Wanted: the front skin of a door for a control cabinet that rides on a feeding robot, in damp barn air at IP54, 40 a year. The opening's face is 800 wide and 900 high, and the door may stand 27 mm out from it. From the door's middle: two hinges at one side edge, 320 above and below; a quarter-turn lock with a 22 mm body, 352 toward the other edge; a touch panel, 190 above, with a body of 210 x 148 and four M4 screws on 234 x 172. A frame of 19 mm square tube, 773 x 871 on its centre lines, goes behind the skin and carries an 8 mm seal, which pushes back with about 50 N at the lock, and about 93 N in all.

The tube frame gives the stiffness, so the skin can be thin: 1.9 mm stainless steel 304, which needs no paint in barn air. It is laser-cut with all its openings and folded on four sides into a pan, 800 x 900.

The edges are 25 mm deep, which leaves a 2 mm gap to the cabinet. They hide the tube frame, whose back lies 21 mm behind the front face, and give the hinges a side to be welded to. The inside bend radius is 2 mm. Each edge stops about 6 mm short of the corner, so the four folds do not collide.

The panel's opening is 214 x 152, 2 mm clear of its body all round, with four 4.5 mm holes for its screws. The lock sits in a round 22.5 mm hole at half height, level with the middle between the hinges, so one lock draws the seal tight.

The model, in build123d:

```python
"""Cabinet door. A pan; the origin is in the middle of its outer face."""

from build123d import *

T2 = 1.9
T3 = 3.42
T5 = 4.76
T8 = 7.94
T10 = 9.53
BEND_R = {T2: 2, T3: 4, T5: 6, T8: 12, T10: 19}
CLEAR = {3: 3.4, 4: 4.5, 5: 5.5, 6: 6.6, 8: 9, 10: 11, 12: 13.5, 16: 17.5}  # clearance holes
CABINET_W = 800
CABINET_H = 900
CABINET_DOOR_D = 25
LOCK_U = 352
SCREEN_CUT = (214, 152)
SCREEN_HOLES = (234, 172)
SCREEN_V = 190
SIDES = (-1, 1)


def grid_of(size):
    return [(a * size[0] / 2, b * size[1] / 2) for a in SIDES for b in SIDES]


def pierce(points, d):
    """Round holes in the sketch."""
    with Locations(*points):
        Circle(d / 2, mode=Mode.SUBTRACT)


def outline(*points):
    """A polygon in the sketch, whichever way round its corners are given."""
    area = sum(a[0] * b[1] - b[0] * a[1] for a, b in zip(points, points[1:] + points[:1]))
    Polygon(*(points if area > 0 else points[::-1]), align=None)


def beside(points, gap):
    """The path that runs a gap to the left of the given one."""
    path = [Vector(*p) for p in points]
    lefts = [Vector(a.Y - b.Y, b.X - a.X).normalized() for a, b in zip(path, path[1:])]
    moved = [p + (a + b) * (gap / (1 + a.dot(b))) for p, a, b in zip(path, lefts[:1] + lefts, lefts + lefts[-1:])]
    return [(p.X, p.Y) for p in moved]


def folded(points, t, r=None):
    """Section of a folded sheet: the points run along one face and the sheet lies to their left."""
    r, other = r or BEND_R[t], beside(points, t)
    with BuildSketch() as section:
        outline(*points, *other[::-1])
        for a, b, c, twin in zip(points, points[1:], points[2:], other[1:]):
            to_left = (b[0] - a[0]) * (c[1] - b[1]) > (b[1] - a[1]) * (c[0] - b[0])
            fillet(section.vertices().sort_by_distance(b)[0], r + t * to_left)
            fillet(section.vertices().sort_by_distance(twin)[0], r + t * (not to_left))
    return section.sketch


def flange(start, end, outward, t, leg):
    """A square flange along the outer corner line from start to end, on a sheet that reaches it going outward."""
    along = Vector(end) - Vector(start)
    section = folded([(-BEND_R[t] - 2 * t, 0), (0, 0), (0, leg)], t)
    extrude(Plane(origin=start, x_dir=outward, z_dir=along) * section, amount=along.length, dir=along.normalized())


x, y, root = CABINET_W / 2, CABINET_H / 2, BEND_R[T2] + 2 * T2
with BuildPart() as door:
    with BuildSketch():
        Rectangle(2 * (x - root), 2 * (y - root))
        with Locations((0, SCREEN_V)):
            RectangleRounded(*SCREEN_CUT, 3, mode=Mode.SUBTRACT)
        pierce([(u, SCREEN_V + v) for u, v in grid_of(SCREEN_HOLES)], CLEAR[4])
        pierce([(LOCK_U, 0)], 22.5)
    extrude(amount=-T2)
    for s in SIDES:
        flange((s * x, s * (root - y), 0), (s * x, s * (y - root), 0), (s, 0, 0), T2, CABINET_DOOR_D)
        flange((s * (x - root), s * y, 0), (s * (root - x), s * y, 0), (0, s, 0), T2, CABINET_DOOR_D)

result = door.part
```
